In a fighting robot's leg, this part holds the two front link pivots on a hip or ankle roll servo. From the servo's output axis, the case reaches 10 mm inboard and 30.5 mm outboard; it is 20 mm wide and has M2 threads in its front face 7.5 mm inboard and 20.5 mm outboard, each 7.5 mm either side of the centreline, and one on the centreline 27.5 mm outboard; a collar 11 mm across on the axis and a cover 7.5 mm across, 13 mm outboard, stand 1.5 mm proud, and a 20 mm disc turns 3.5 mm in front of the face. The M3 pivots lie 17.5 mm toward the knee and 10 mm behind that face, on supports whose inner faces are 16 mm inboard and 36 mm outboard; together they take 120 N square to the face, 310 N at a stall, and 600 are needed a year.

A channel folded from 2.5 mm 5052-H32 reaches round the case: its base is screwed to the front face, and an ear on each side carries a pivot. A keyhole in the base clears the collar and the cover.

The turning disc sets the screw heads. Of the 3.5 mm under it, the sheet takes 2.5 and a low M2 head 0.5, which leaves 0.5; an ordinary head, at 1.6, would foul. Only the inboard pair reaches under the disc, so the other three screws have ordinary heads.

Each ear twists the base. In standing that is 60 N × 17.5 mm, or 3 × 1,050 / (15.6 × 2.5²) = 32 MPa across the screw holes, against 111 at yield. A stall gives 3 × 2,713 / (15.6 × 2.5²) = 83 by the same sum, which ignores the case behind the sheet. That sets the thickness: 2 mm sheet would reach 130, and 1.5 mm sheet 232, which misses the stall load by a factor of 2.1. This is the part's weak spot, and it must be tested at a stall. The ears' free corners are rounded.

The part in CadQuery (millimetres):

```python
"""Front bracket A. The origin is on the front of the base, 10 mm outboard of the servo's output axis; x runs outboard, y toward the knee, z back toward the case."""

import cadquery as cq

T = 2.5  # a stall would bend thinner sheet
SETBACK = 2 * T  # from a square corner to the start of its bend
M2_CLEAR = 2.2
M3_CLEAR = 3.2
SERVO_W, SERVO_H = 20, 40
FACE = SERVO_H / 2
HOLE_Y, HOLE_BACK, HOLE_MID, HOLE_END = 7.5, -7.5, 20.5, 27.5
MID_PAIR, END_PAIR, BACK_PAIR = ([(x, HOLE_Y), (x, -HOLE_Y)] for x in (HOLE_MID, HOLE_END, HOLE_BACK))
HORN_SIDE = [*MID_PAIR, (HOLE_END, 0)]
KEYHOLE_W, KEYHOLE_END = 12.5, 17.5  # cut-out for the collar and the gear cover
HORN_FACE = 26  # the ears' inner faces, from the middle of the leg
SPAN = HORN_FACE + T  # half the width over the ears
HIP_X, LEG_X = 34, 44  # roll axes; middle of the leg
FRONT_Y, FRONT_RISE = -10, 17.5  # a block's front pivot, from its roll axis

ROLL_SERVO = HIP_X - LEG_X  # in a block bracket: x outboard, y toward the knee
EDGE = SERVO_W / 2

pivot = FACE + T + FRONT_Y
top = pivot + 7.5

# Clears the collar and gear cover of the servo
keyhole = (
    cq.Workplane("XY")
    .center(ROLL_SERVO + (KEYHOLE_END - KEYHOLE_W / 2) / 2, 0)
    .rect(KEYHOLE_END + KEYHOLE_W / 2, KEYHOLE_W)
    .extrude(T)
    .edges("|Z")
    .fillet(4)
)

base = (
    cq.Workplane("XY")
    .rect(2 * (SPAN - SETBACK), SERVO_W)
    .extrude(T)
    .center(ROLL_SERVO, 0)
    .pushPoints(HORN_SIDE + BACK_PAIR)
    .circle(M2_CLEAR / 2)
    .cutThruAll()
    .cut(keyhole)
)

bend = (
    cq.Workplane("YZ", origin=(SPAN - SETBACK, 0, 0))
    .moveTo(0, T / 2)
    .rect(SERVO_W, T)
    .revolve(90, (0, 2 * T), (-1, 2 * T))
)

ear = (
    cq.Workplane("YZ", origin=(HORN_FACE, 0, 0))
    .polyline([
        (-EDGE, SETBACK),
        (EDGE, SETBACK),
        (EDGE, SETBACK + 1),  # starts clear of the bend
        (FRONT_RISE + 6.5, SETBACK + 1),
        (FRONT_RISE + 6.5, top),
        (-EDGE, top),
    ])
    .close()
    .moveTo(FRONT_RISE, pivot)
    .circle(M3_CLEAR / 2)
    .extrude(T)
    .edges("|X and >Y")
    .fillet(6)
    .edges("|X and <Y and >Z")
    .fillet(5)
)

side = bend.union(ear)
result = base.union(side).union(side.mirror("YZ"))
```
